In a sprinkler's drum this piece parts the gears from the turbine and sends the water at the 22 mm turbine from either side, through passages of at least 18 mm² each. From its seat (z = 0, radius 20.9 to 21.9 mm, gears toward +z) it meets the drum's 44.8 mm bore with a 3.2 mm notch at +y; the turbine's 7.2 mm neck, its vanes at z = -7.7 to -1.8 and a floor at -8.5, which a 1.8 mm fillet joins to a wall of radius 20.8 mm; a rocker, 8 x 17.5 mm, tilting 8° each way on 2 mm pins at y = -15.5, z = 9.5, its underside 5 mm lower; 2 mm gear pins at x = ±5.8, y = 10, ending at z = 1.4, with gears from z = 4.6 (+x, 18.9 mm wheel) and 7.8; a valve disc guided on 6.8 mm at x = 16; and a tube ending at z = 17.7 in a face of radius 5.3 to 8.1 mm, to be backed in assembly. Yearly: 300,000.

Two 5.2 mm ports give 21 mm² each. Below each one a guide, turned 20° and mirrored to the other, runs down to 0.2 mm above the floor and turns the flow into a jet at one side of the turbine. The guides' outer lower edges have a 0.6 mm chamfer, which clears the fillet between floor and wall by 0.13 mm. Square edges would run 0.12 mm into the fillet and hold the plate about 0.15 mm off its seat.

The plate is a 2.5 mm disc in ASA, moulded along its axis. Above it stands a roof with two 8° slopes, and the ports open in them, so the tilted rocker lies flat on one port and leaves the other free. The ridge is cut down, so that the rocker turns on its pins alone. These snap into two slit forks, whose eyes need a side core.

Bosses steady the gear pins' tips with 0.1 mm of clearance. The taller boss has a flat that leaves 0.4 mm to the first wheel's teeth, where a round one would nearly touch. A curved wall ends 0.2 mm short of the tube and backs it. A 3 mm key sets the angle.

The model, in CadQuery:

```python
"""Port plate. Its seat, the brief's z = 0, lies at z = 12 here. Hidden in the drive: two ports with a jet guide each, the rocker's seats and snap forks, the bypass, and a wall that backs the central tube while the clutch is snapped on."""

from math import cos, radians, sin, sqrt, tan
import cadquery as cq

DRAFT = 1
PLAY = 0.2
SEAM_Z = 14.5
COVER_T = 3.5
PLATE_Z = 12
PLATE_R = 22.35
GATE_FLAT = 0.6
MODULE = 0.6
PINION = 9
WHEEL = 30
GEARS = 4
GEAR_Z = 16.6
LEVEL = 3.2
PIN_D = 2
PIN_Z = 13.4
BOSS_R = 2
BOSS_FLAT = 1.75
PIN_R, PIN_ANGLES = (MODULE * (PINION + WHEEL) - PLAY) / 2, (60, 120)  # set close by the play that the load takes up
PINS = [(PIN_R * cos(radians(a)), PIN_R * sin(radians(a))) for a in PIN_ANGLES]
NECK_R = 3.6
HEAD_Z = GEAR_Z + GEARS * LEVEL + 0.3
KEY_W = 3
VALVE_Y, PORT_X, PORT_D, JET_AIM = -15.5, 4.3, 5.2, 20
ROCKER_Z = 21.5
ROCKER_DROP = 3
ROCKER_L = 17.5
ROCKER_W = 8
ROCKER_T = 2
ROCKER_TILT = 8
ROCKER_PIN = 2
FORK_CATCH = 0.3
BYPASS_X = 16
BYPASS_D = 7


def turned(points, at=(0, 0)):
    """Revolves a section of (r, z) about the vertical through at."""
    body = cq.Workplane("XZ").polyline(points).close().revolve(360, (0, 0, 0), (0, 1, 0))
    return body.translate((at[0], at[1], 0))


def boss(r0, z0, r1, z1, at=(0, 0)):
    return turned([(0, z0), (r0, z0), (r1, z1), (0, z1)], at)


def sector(r0, r1, start, end, z):
    """Part of a ring, drawn at height z; angles from +Y."""
    def point(r, angle):
        return -r * sin(radians(angle)), r * cos(radians(angle))

    middle = (start + end) / 2
    return (
        cq.Workplane("XY", origin=(0, 0, z))
        .moveTo(*point(r0, start))
        .lineTo(*point(r1, start))
        .threePointArc(point(r1, middle), point(r1, end))
        .lineTo(*point(r0, end))
        .threePointArc(point(r0, middle), point(r0, start))
        .close()
    )


plate = boss(PLATE_R, PLATE_Z, PLATE_R, SEAM_Z)
# a flat keeps the gate's pip off the drum's bore
plate = plate.cut(
    cq.Workplane("XY")
    .box(10, 3 * PLATE_R, 2 * SEAM_Z, centered=(False, True, False))
    .translate((GATE_FLAT - PLATE_R - 10, 0, 0))
)

# jet guides, joined by a web
r = PORT_D / 2 + 0.1
outer = r + 1.4
guide_depth = COVER_T + PLAY - PLATE_Z
guide = (
    cq.Workplane("XY", origin=(PORT_X, VALVE_Y, PLATE_Z))
    .transformed(rotate=(0, 0, -JET_AIM))
    .moveTo(-outer, 2)
    .lineTo(-outer, 0)
    .threePointArc((0, -outer), (outer, 0))
    .lineTo(outer, 8)
    .lineTo(r, 8)
    .lineTo(r, 0)
    .threePointArc((0, -r), (-r, 0))
    .lineTo(-r, 2)
    .close()
    .extrude(guide_depth, taper=0.7)
)
# the round lip on the guide's short side
lip = (
    cq.Workplane("XY", origin=(PORT_X, VALVE_Y, PLATE_Z))
    .transformed(rotate=(0, 0, -JET_AIM))
    .moveTo(-r, 1)
    .lineTo(-r, sqrt(outer**2 - r**2))
    .threePointArc((-sqrt(outer**2 - 2**2), 2), (-sqrt(outer**2 - 1), 1))
    .close()
    .extrude(guide_depth, taper=0.7)
)
guide = guide.union(lip)
web = cq.Workplane("XY", origin=(0, VALVE_Y, PLATE_Z)).rect(2.4, 4.6).extrude(guide_depth, taper=0.7)
plate = plate.union(web.union(guide).union(guide.mirror("YZ")))
# a 0.6 mm chamfer on the guides' outer lower edges clears the fillet between the drum's floor and wall
low, reach = PLATE_Z + guide_depth, sqrt(PORT_X**2 + VALVE_Y**2) + outer + guide_depth * tan(radians(0.7))
bevel = reach - 0.6
plate = plate.cut(turned([(bevel - 1, low - 1), (PLATE_R, low - 1), (PLATE_R, low + PLATE_R - bevel)]))

# rocker's seats
tilt, half, flat = radians(ROCKER_TILT), ROCKER_L / 2 - 1, 1
apex = ROCKER_Z - (ROCKER_DROP + ROCKER_T) / cos(tilt)
eave, ridge = apex - half * tan(tilt), apex - flat * tan(tilt) - 0.04  # the ridge is cut down, so that the rocker turns on its pins alone
plate = plate.union(
    cq.Workplane("XZ", origin=(0, VALVE_Y, 0))
    .polyline([(-half, SEAM_Z), (half, SEAM_Z), (half, eave), (flat, ridge), (-flat, ridge), (-half, eave)])
    .close()
    .extrude(ROCKER_W / 2 + 2 * PLAY, both=True)
)

# snap forks
plate = plate.union(
    cq.Workplane("XY", origin=(0, VALVE_Y, SEAM_Z))
    .pushPoints([(0, side * (ROCKER_W / 2 + PLAY + 0.8)) for side in (-1, 1)])
    .rect(4.6, 1.6)
    .extrude(ROCKER_Z + 2 - SEAM_Z, taper=0.55)
)
throat, slit = ROCKER_PIN / 2 - FORK_CATCH, ridge - ROCKER_Z
plate = plate.cut(
    cq.Workplane("XZ", origin=(0, VALVE_Y, ROCKER_Z + PLAY / 2))
    .circle((ROCKER_PIN + PLAY) / 2)
    .extrude(6, both=True)
    .polyline([
        (-0.45, slit), (0.45, slit), (0.5, -0.8), (throat, 0), (throat, 1), (throat + 0.5, 2),
        (-throat - 0.5, 2), (-throat, 1), (-throat, 0), (-0.5, -0.8),
    ])
    .close()
    .extrude(6, both=True)
)

# wall behind the central tube
plate = plate.union(sector(5.7, 7.6, 145, 215, SEAM_Z).extrude(HEAD_Z - PLAY - SEAM_Z, taper=DRAFT))

for side in (-1, 1):
    plate = plate.cut(boss(PORT_D / 2 + 0.1, PLATE_Z, PORT_D / 2, ROCKER_Z, (side * PORT_X, VALVE_Y)))

for level, pin in enumerate(PINS):  # the rim centres the plate; these clearance holes only steady the pins' tips
    top, r = GEAR_Z + level * LEVEL - PLAY, (PIN_D + PLAY) / 2
    plate = plate.union(boss(BOSS_R + 0.15, SEAM_Z, BOSS_R + 0.1, top, pin))
    plate = plate.cut(turned([(0, PIN_Z - 0.3), (r, PIN_Z - 0.3), (r, top - 0.6), (r + 0.4, top), (0, top)], pin))

# a flat on the taller boss lets the first wheel's teeth pass
plate = plate.cut(
    cq.Workplane("XY", origin=(PINS[1][0] + BOSS_FLAT, PINS[1][1], SEAM_Z))
    .rect(1, 2 * BOSS_R, centered=(False, True))
    .extrude(2 * LEVEL, taper=-0.55)
)

plate = plate.union(
    cq.Workplane("XY", origin=(0, PLATE_R - 1, SEAM_Z)).box(KEY_W, 1.8, 2, centered=(True, True, False))
)
plate = plate.cut(boss(NECK_R + 0.12, PLATE_Z, NECK_R + 0.12, SEAM_Z))
plate = plate.cut(boss(BYPASS_D / 2, PLATE_Z, BYPASS_D / 2, SEAM_Z, (BYPASS_X, 0)))

result = plate
```
